- Outer pole of a permanent-magnet holding brake, and the first face that the armature touches. Datum: that friction plane; depths run away from the armature.
- At 20.4 mm it rests on a non-magnetic spacer, whose 68.75 mm nose centres it. A ring magnet, 105 × 83 mm, lies beside the spacer.
- Six M3 screws on a 75 mm circle come from behind and end in this part.
- The inner pole, 66 mm across, passes through the middle. The coil's flux needs a short path to it that avoids the magnet.
- Coil: 95.6 mm outside, 14.5 mm long, with a lead nose 5.6 mm wide in line with one screw, reaching radius 52.3 mm and 9.8 mm deep. It goes in from the armature's side.
- A sleeve of 105.2 mm bore slips over the friction end.
- Shares 3,000 N of pull and 39 Nm. Housing bore 124 mm.
- One per motor, 1,200 a year.

A cup in S235 does it: a 5.4 mm back on the magnet and a rim round the coil. I turn it from tube, since the middle is open anyway.

The back's 69 mm bore leaves 1.5 mm to the inner pole. That gap is wide enough not to drain the magnet, yet it gives the coil's flux a way past it. The rim is 106 mm outside and 96 mm inside. Over the last 4 mm it steps down to 105 mm, which gathers the flux a little and makes a seat for the sleeve.

The lead nose settles the slot: 6 mm wide, 10 mm deep and open to the face, so the potted coil slides straight in and is clocked by it. The M3 threads go through the back. The face is hardened against wear and ground together with the inner pole's, standing 0.03 mm proud so that it always bears.

CAD program (build123d, mm):

```python
"""Brake outer pole. z = 0 is the back, where it rests on the spacer; the friction plane is at z = 20.4, so the brief's depths run down from there."""

import math
from build123d import *

FRONT_DEPTH = 26
BRAKE_D = 106
BRAKE_FLANGE_T = 7
BRAKE_L = 30
OUTER_POLE_BORE = 96
BYPASS_D = 69
POLE_BACK = 5.4
OUTER_FACE_D = 105
OUTER_FACE_STEP = 4
POLE_SPACER_T = 2.6
LEAD_SLOT_W = 6
LEAD_SLOT_DEPTH = 10
BRAKE_LEAD_ANGLE = 180
POLE_CIRCLE = 75
POLE_M = 3
OUTER_POLE_Z = FRONT_DEPTH + BRAKE_FLANGE_T + POLE_SPACER_T
ARMATURE_Z = FRONT_DEPTH + BRAKE_L
CUT = Mode.SUBTRACT


def polar(r, angle):
    return r * math.cos(math.radians(angle)), r * math.sin(math.radians(angle))


def circle_of(d, count, first=0):
    return [polar(d / 2, first + k * 360 / count) for k in range(count)]


def contour(*corners):
    """The closed half section of a turned piece as (diameter, z), with its chamfers cut."""
    points = []
    for before, (d, z, *size), after in zip(corners[-1:] + corners[:-1], corners, corners[1:] + corners[:1]):
        for other in (before, after) if size else ():
            share = size[0] / math.hypot((other[0] - d) / 2, other[1] - z)
            points.append((d + (other[0] - d) * share, z + (other[1] - z) * share))
        if not size:
            points.append((d, z))
    return points


def half_section(points):
    with BuildSketch(Plane.XZ, mode=Mode.PRIVATE) as section:
        with BuildLine():
            Polyline([(d / 2, z) for d, z in points], close=True)
        make_face()
    return section.sketch


POLE_SCREWS = circle_of(POLE_CIRCLE, 6)
OUTER_POLE_L = ARMATURE_Z - OUTER_POLE_Z
OUTER_POLE = contour((BYPASS_D, 0, 0.3), (BRAKE_D, 0, 0.3), (BRAKE_D, OUTER_POLE_L - OUTER_FACE_STEP), (OUTER_FACE_D, OUTER_POLE_L - OUTER_FACE_STEP),
                     (OUTER_FACE_D, OUTER_POLE_L, 0.2), (OUTER_POLE_BORE, OUTER_POLE_L, 0.3), (OUTER_POLE_BORE, POLE_BACK), (BYPASS_D, POLE_BACK, 0.3))

with BuildPart() as pole:
    revolve(half_section(OUTER_POLE), Axis.Z)
    with Locations(*POLE_SCREWS):
        Hole(POLE_M / 2)
    with Locations(Location((0, 0, OUTER_POLE_L), (0, 0, BRAKE_LEAD_ANGLE))):
        Box(BRAKE_D, LEAD_SLOT_W, LEAD_SLOT_DEPTH, align=(Align.MIN, Align.CENTER, Align.MAX), mode=CUT)

result = pole.part
```
